Design the container for a drone's emergency parachute. It stands on the lower frame plate; take that plate's top and the container's axis as datum.

Inside go a gas ejector, 16 mm high, and above it the packed parachute, 119 mm across and 52 mm high. The ejector has three arms with M3 holes on a 46 mm radius, one pointing aft and the others at 120°; matching threads are in the plate. Its cable rises 26 mm forward of the axis. Two anchor bolts with 12 mm collars, 3 mm high, stand on the plate at ±32 mm across and 38 mm forward. Their eyes, 22 mm across, rise to 23 mm, into hollows in the pack's underside. Opening pulls 1.5 kN on them, and none of it may pass through your part.

A lid plugs into the mouth with a 117 mm lip, 5 mm deep, and a foam seal that needs a 2 mm gap. The frame and the body shell leave a 126 mm opening from 30 mm up. Sun and rain reach the rim. 400 a year.

The parachute must leave upward without a catch, so the container is a plain cup that widens toward its mouth. That is also what a straight-pull mould wants. ASA stands the sun on the exposed rim.

It is 123 mm across at the floor and, with 0.6° of draft, 124.6 mm at the rim, which passes the 126 mm opening. The wall is 1.8 mm. The bore starts at 119.4 mm for the pack and reaches 121 mm at the mouth, which gives the lid's seal its 2 mm. The height of 76 mm holds floor, ejector and pack, 69.8 mm together, and leaves room for the 5 mm lip.

The anchor bolts' collars pass through 13 mm holes and stand on the metal plate, so an upright pull bypasses the plastic. A slanted one doesn't: a line that leans outward by more than about 10° bears on the rim, and part of the 1.5 kN then passes through this part, which misses the need. A line pulled level over the rim also presses it down with nearly 1.5 kN. Before the part is made, its wall from the frame's opening up must become a metal sleeve with the same bore and a rounded mouth, fixed to the frame against 1.5 kN both sideways and down, and the plastic must end below the sleeve, clear of it. The model doesn't have this change yet: its plastic wall still runs up to the rim, with no sleeve.

This part can't make the change alone, because the frame has no seat for a sleeve: the upper plate reaches round the front only, and the lower plate is narrower than the container. The choice is the lead engineer's: to have the sleeve, its feet and a wider lower plate drawn together with the shortened cup, or to find the lines another way out that keeps them off the plastic. Until then the cup keeps its full height, since it holds the pack and takes the lid. With a sleeve the lid stays 76 mm up. The opening leaves the sleeve a wall of about 2 mm, which rounds its mouth by only 1 mm, so the lines would need a sheath where they cross it.

Three 3.4 mm holes let the ejector's screws clamp the floor to the plate. A 6 mm hole takes the cable.

CAD program (CadQuery, mm):

```python
"""Parachute canister."""

import math
import cadquery as cq

ARM_Z = 325
M3_CLEAR = 3.4
PIN_DRAFT = 0.6
BLOCK_H = 30
LOWER_TOP = ARM_Z - BLOCK_H / 2
TAIL_Y = 148
EYE_BOLTS = [(-32, 110), (32, 110)]
EYE_COLLAR = 12
CHUTE_SCREW_R, CHUTE_CABLE = 46, (0, -26)
CHUTE_D = 123
CHUTE_TOP = 386
CHUTE_T = 1.8


def tan(degrees):
    return math.tan(math.radians(degrees))


def polar(r, degrees):
    return r * math.cos(math.radians(degrees)), r * math.sin(math.radians(degrees))


CHUTE_SCREWS = [polar(CHUTE_SCREW_R, 90 + 120 * k) for k in range(3)]


def canister_body(wall=0.0):
    r, length = CHUTE_D / 2 - wall, CHUTE_TOP - LOWER_TOP
    return cq.Workplane(obj=cq.Solid.makeCone(r, r + length * tan(PIN_DRAFT), length, cq.Vector(0, 0, wall)))


holes = (
    cq.Workplane("XY")
    .pushPoints(CHUTE_SCREWS)
    .circle(M3_CLEAR / 2)
    .pushPoints([CHUTE_CABLE])
    .circle(3)
    .pushPoints([(x, y - TAIL_Y) for x, y in EYE_BOLTS])
    .circle(EYE_COLLAR / 2 + 0.5)
    .extrude(2 * CHUTE_T, both=True)
)

result = canister_body().cut(canister_body(CHUTE_T)).cut(holes)
```
